Two round cables leave a motor side by side through a plastic block. This piece closes the block from below and grips the cables against it.

Measured from the centre of the block's foot, X toward the motor's rear:
- Cables: 6 mm rubber jackets along X, 4.3 mm each side of centre and 7 mm above the foot.
- The block holds the upper half of each cable. Its front slopes back from X −13 mm at the foot by 4 mm in 12 mm of height, and the clamp should finish flush with it.
- The pocket of a rubber seal begins at X −5 mm and needs a wall in front of it.
- The block's opening can be shaped to suit the clamp. Screws through the block press the pair onto a flat gasket.
- Each cable may be pulled outward with 50 N, and the clamp must not come out with it.

Quantity: 10,000 a year, fitted by hand without tools.

The split runs through the cable centres, so the clamp is 7 mm high and carries the lower half of each cable's way. It drops in from the open side and needs no fixing of its own. PA6-GF30 V0 is stiff enough for fine ribs and moulds with 1° of draft from a parting at the foot.

Each way has three ribs that bite 0.6 mm into the jacket. They sit between X −8.9 and −5.9 mm, behind the sloping front.

The body is 17.4 mm wide and ends at X −5 mm, where its back face closes the front of the seal's pocket. A tongue on each side, 1.8 mm thick and 1 mm proud, locks into the block. With 0.1 mm of play a side, 50 N on both cables and all of it in the clamp, the tongues bear 100 / (2 × 0.9 × 7) = 8 MPa.

A blind 3 mm hole, 3.5 mm deep, cores out the thick middle from below, which lessens sinking.

The model, in OpenSCAD:

```openscad
// Cable clamp.

$fn = 96;

BLOCK_L = 26;
BLOCK_W = 32;
BLOCK_H = 12;
BLOCK_RAKE = 4;
LEAD_D = 6;
LEAD_SIDE = 4.3;
LEAD_H = 7;
CLAMP_W = 17.4;
GROMMET_AT = -5;
TONGUE_AT = -8.5;
TONGUE_W = 1.8;
TONGUE_OUT = 1;
GRIPS = [-8.9, -7.4, -5.9];
GRIP = 0.6;
MOULD_DRAFT = 1;
CLAMP_CORE_D = 3;
CLAMP_CORE = 3.5;
eps = 0.01;

function lean(depth, angle) = depth * tan(angle);

// What lies ahead of the sloping front of block and clamp.
module raked_front() {
    slope = BLOCK_RAKE / BLOCK_H;
    rotate([90, 0, 0])
        linear_extrude(height = 2 * BLOCK_W, center = true)
            polygon([
                [-BLOCK_L / 2 - eps * slope, -eps],
                [BLOCK_RAKE - BLOCK_L / 2, BLOCK_H],
                [-BLOCK_L, BLOCK_H],
                [-BLOCK_L, -eps]
            ]);
}

// The way of one lead, with three ribs that bite its jacket.
module lead_way(side) {
    lead = LEAD_D / 2;
    end = GROMMET_AT + 0.5;
    ribs = [
        for (x = GRIPS, rib = [[-0.55, 0], [-0.25, GRIP], [0.25, GRIP], [0.55, 0]])
            [lead - rib[1], x + rib[0]]
    ];
    translate([0, side, LEAD_H])
        rotate([0, 90, 0])
            rotate_extrude()
                polygon(concat(
                    [[0, -BLOCK_L], [lead, -BLOCK_L]],
                    ribs,
                    [[lead, end], [0, end]]
                ));
}

// The room beside a tongue, from x = from to x = to, widening upwards with the draft.
module tongue_gap(from, to) {
    half = CLAMP_W / 2;
    height = LEAD_H + 2 * eps;
    hull()
        for (x = [from, to], y = [half, half + 2 * TONGUE_OUT])
            translate([x, y, -eps])
                cylinder(h = height, r1 = 0, r2 = lean(height, MOULD_DRAFT));
}

// The drafted clamp, with a tongue on each side.
module clamp_body() {
    front = -BLOCK_L / 2 - 1;
    back = GROMMET_AT;
    length = back - front;
    width = CLAMP_W + 2 * TONGUE_OUT;
    draft = lean(LEAD_H, MOULD_DRAFT);
    difference() {
        translate([(front + back) / 2, 0, 0])
            linear_extrude(height = LEAD_H, scale = [1 - 2 * draft / length, 1 - 2 * draft / width])
                square([length, width], center = true);
        for (way = [0, 1])
            mirror([0, way, 0]) {
                tongue_gap(front - 1, TONGUE_AT - TONGUE_W / 2);
                tongue_gap(TONGUE_AT + TONGUE_W / 2, back + 1);
            }
    }
}

module clamp() {
    difference() {
        clamp_body();
        raked_front();
        for (side = [-LEAD_SIDE, LEAD_SIDE])
            lead_way(side);
        // cored from below
        translate([TONGUE_AT, 0, -eps])
            cylinder(
                h = CLAMP_CORE + eps,
                r1 = CLAMP_CORE_D / 2 + lean(eps, MOULD_DRAFT),
                r2 = CLAMP_CORE_D / 2 - lean(CLAMP_CORE, MOULD_DRAFT)
            );
    }
}

clamp();
```
